This plate cantilevers from a machine and carries a linear rail for a pick-off head. Twenty a year. x runs back from its free end, z up from the rail's centre line.

- Front: rail 23 mm wide, x 20 to 724, twelve M6 screws from x 42 at 60 pitch, reaching 11 mm past its seat.
- Front: stop block, M5 at x 9, z 25 and −5, 4 mm dowel at z 5; cylinder foot, M6 at x 744, z ±22.5.
- Back: second beam from x 676, M5 at x 712 and 788, z ±24.5; 5 mm dowels at (726, 24.5) and (760, −24.5).
- Back: host's M6 bolts at x 692 and 774, z ±22.5.
- Back, M4: tray at x 28, 440, 555, z 18, with 3 mm pins at x 28 and 555, z 0; chain at x 328, z 0 and 18; clamp at x 640, z ±18.5.
- Load: 157 N upward, 105 mm ahead of the free end and 113 mm out from the front face.
- Keep the free end light.

Everything bolts to two parallel faces, so a flat plate does the job. I rout it from 15 mm 6061 tooling plate. The router also spots every hole, and the drill press finishes them.

The rail lies in a groove 2 mm deep. That leaves 13 mm of plate for the 11 mm of screw. The groove is 0.2 mm wider than the rail, which is pressed to the lower edge, so that edge sets it straight.

The root is 63 mm high, to take the bolt rows at ±22.5 and ±24.5. The first 375 mm need only 45 mm, which saves about 0.27 kg at the free end. At the step the load gives 157 N × 480 mm = 75 N m on the 4,660 mm³ that the groove leaves, or 16 MPa, and about 17 at the last rail-screw hole before it. The load also twists the plate, with 157 N × 120 mm = 19 N m, which adds about 9 MPa of shear. Together that comes to about 23 MPa, and 6061-T6 yields at about 240.

The foot's and the tray's threads begin 3 mm deep, so that their short screws have more length to stretch. Holes from the back are blind, except the host's four, which are tapped right through.

The part in FreeCAD (millimetres):

```python
"""Rail beam. The brief's z is Y here; the front face lies at Z = 0 and the back at Z = -15."""

import math
import FreeCAD as App
import Part
from FreeCAD import Vector

STROKE = 450
LEAD_IN = 0.4
PITCH = {3: 0.5, 4: 0.7, 5: 0.8, 6: 1, 8: 1.25}
CLEAR = {3: 3.4, 4: 4.5, 5: 5.5, 6: 6.6}
BEAM_T = 15
BEAM_H = 63
BEAM_R = 3
NOSE_L, NOSE_H, STEP_R_IN, STEP_R_OUT = 375, 45, 12, 5
LAP_END = 797
CUTTER_R = 3.5
BOLT_ROWS = (22.5, -22.5)
HOST_HOLES = [(x, z) for x in (692, 774) for z in BOLT_ROWS]  # the host's four M6 bolts come from behind
RIM_Z = 24.5
LAP_SCREWS = [(x, z) for x in (712, 788) for z in (RIM_Z, -RIM_Z)]
LAP_DOWELS = [(726, RIM_Z), (760, -RIM_Z)]
BEAM_TAP = 10
SHORT_TAP = 9.2
DOWEL_D = 5
DOWEL_IN = 8
DOWEL_FIT = 0.02
PIN_D = 4
PIN_L = 12
PIN_DRILL = 8
PEG_D = 3
PEG_IN = 7
PEG_DRILL = 8.5
GRIP_RELIEF, TRAY_TAP = 3, 11.6  # the threads under the front foot and the tray begin this deep, so that their screws can stretch
RAIL_X = 20
RAIL_W = 23
RAIL_PITCH = 60
RAIL_HOLES = 12
RAIL_MARGIN = 22
RAIL_L = (RAIL_HOLES - 1) * RAIL_PITCH + 2 * RAIL_MARGIN
RAIL_SEAT, RAIL_PLAY, SEAT_OVERRUN = 2, 0.2, 4  # the rail lies in a groove, against its lower edge
RAIL_SCREWS = [(RAIL_X + RAIL_MARGIN + k * RAIL_PITCH, 0) for k in range(RAIL_HOLES)]
STOP_L = 18
STOP_SCREWS = [(STOP_L / 2, 25), (STOP_L / 2, -5)]
STOP_PIN = (STOP_L / 2, 5)
CYL_X = 774
FOOT_HOLES = 30
FRONT_FOOT_SCREWS = [(CYL_X - FOOT_HOLES, z) for z in BOLT_ROWS]
CHAIN_PITCH = 25
CHAIN_HOLES_AT = 23
CHAIN_HOLES = (-9, 9)
RUN_LINKS = STROKE // (2 * CHAIN_PITCH)
CHAIN_Z = 9
CHAIN_MOVING_X = 80
CHAIN_FIXED_X = CHAIN_MOVING_X + RUN_LINKS * CHAIN_PITCH
FIXED_END_SCREWS = [(CHAIN_FIXED_X + CHAIN_HOLES_AT, CHAIN_Z + z) for z in CHAIN_HOLES]
TRAY_SCREWS = [(x, 18) for x in (28, 440, 555)]
TRAY_PINS = [(x, 0) for x, _ in TRAY_SCREWS[::2]]
CLAMP_STUDS = (-18.5, 18.5)
FIXED_CLAMP_X = 640
FIXED_CLAMP_STUDS = [(FIXED_CLAMP_X, z) for z in CLAMP_STUDS]


def outline(*corners):
    """A face through corners (u, v), or (u, v, radius) where one is rounded."""
    points = [Vector(c[0], c[1], 0) for c in corners]
    edges, spans = [], []
    for i, corner in enumerate(corners):
        p = points[i]
        if len(corner) == 2:
            spans.append((p, p, None))
            continue
        radius = corner[2]
        back = (points[i - 1] - p).normalize()
        ahead = (points[(i + 1) % len(points)] - p).normalize()
        half = back.getAngle(ahead) / 2
        inward = (back + ahead).normalize()
        reach = radius / math.tan(half)
        middle = p + inward * (radius / math.sin(half) - radius)
        spans.append((p + back * reach, p + ahead * reach, middle))
    for i, (start, end, middle) in enumerate(spans):
        edges.append(Part.LineSegment(spans[i - 1][1], start).toShape())
        if middle is not None:
            edges.append(Part.Arc(start, middle, end).toShape())
    return Part.Face(Part.Wire(edges))


def half_section(*corners):
    """The half section of a round piece, through corners (diameter, z)."""
    points = [Vector(d / 2, 0, z) for d, z in corners]
    return Part.Face(Part.makePolygon(points + points[:1]))


def tap_drill(d):
    return round(d - PITCH[d] + 0.01, 1)


def drill_point(d):
    return d / 2 / math.tan(math.radians(59))


def bore(*steps, point=False):
    """The room of a hole down from z = 0, in steps (diameter, depth), with a lead-in at its mouth."""
    corners, top = [(0, 0), (steps[0][0] + 2 * LEAD_IN, 0)], LEAD_IN
    for d, depth in steps:
        corners += [(d, -top), (d, -depth)]
        top = depth
    tip = drill_point(steps[-1][0]) if point else 0
    return half_section(*corners, (0, -top - tip)).revolve(Vector(0, 0, 0), Vector(0, 0, 1), 360)


def tapped(d, depth):
    """A blind tapped hole, drilled two pitches deeper than its thread."""
    return bore((d, depth), (tap_drill(d), depth + 2 * PITCH[d]), point=True)


def dowelled(d, depth, drilled):
    """A blind reamed hole."""
    return bore((d, depth), (round(d - 0.2, 1), drilled), point=True)


def pin_seat():
    """The reamed hole that a locating pin is pressed into."""
    return dowelled(PEG_D - DOWEL_FIT, PEG_IN, PEG_DRILL)


def relief(d):
    """The plain mouth of a tapped hole, which lengthens its screw's grip."""
    return bore((CLEAR[d], GRIP_RELIEF), point=True)


def rail_groove():
    front, rear, low, high = RAIL_X - SEAT_OVERRUN, RAIL_X + RAIL_L + SEAT_OVERRUN, -RAIL_W / 2, RAIL_W / 2 + RAIL_PLAY
    return outline((front, low, CUTTER_R), (rear, low, CUTTER_R), (rear, high, CUTTER_R), (front, high, CUTTER_R))


def placed(room, places, z=0):
    """Copies of a hole's room at places (x, y), with their mouths at height z."""
    return [room.translated(Vector(x, y, z)) for x, y in places]


top = BEAM_H / 2
piece = outline((0, top), (0, top - NOSE_H), (NOSE_L, top - NOSE_H, STEP_R_IN), (NOSE_L, -top, STEP_R_OUT),
                (LAP_END, -top, BEAM_R), (LAP_END, top, BEAM_R)).extrude(Vector(0, 0, -BEAM_T))
piece = piece.cut(rail_groove().extrude(Vector(0, 0, -RAIL_SEAT)))

# holes from the front
through = bore((6, BEAM_T))
piece = piece.cut(placed(through, RAIL_SCREWS, -RAIL_SEAT) + placed(through, HOST_HOLES + FRONT_FOOT_SCREWS))
piece = piece.cut(placed(relief(6), FRONT_FOOT_SCREWS))
piece = piece.cut(placed(bore((5, BEAM_T)), STOP_SCREWS))
piece = piece.cut(placed(dowelled(PIN_D - DOWEL_FIT, PIN_L / 2, PIN_DRILL), [STOP_PIN]))

# holes from the back
for places, room in ((LAP_SCREWS, tapped(5, BEAM_TAP)), (FIXED_CLAMP_STUDS + FIXED_END_SCREWS, tapped(4, SHORT_TAP)),
                     (TRAY_SCREWS, tapped(4, TRAY_TAP)), (TRAY_SCREWS, relief(4)), (TRAY_PINS, pin_seat()),
                     (LAP_DOWELS, dowelled(DOWEL_D - DOWEL_FIT, DOWEL_IN, BEAM_TAP))):
    upward = room.rotated(Vector(0, 0, 0), Vector(1, 0, 0), 180)
    piece = piece.cut(placed(upward, places, -BEAM_T))

result = piece
Part.show(result)
```
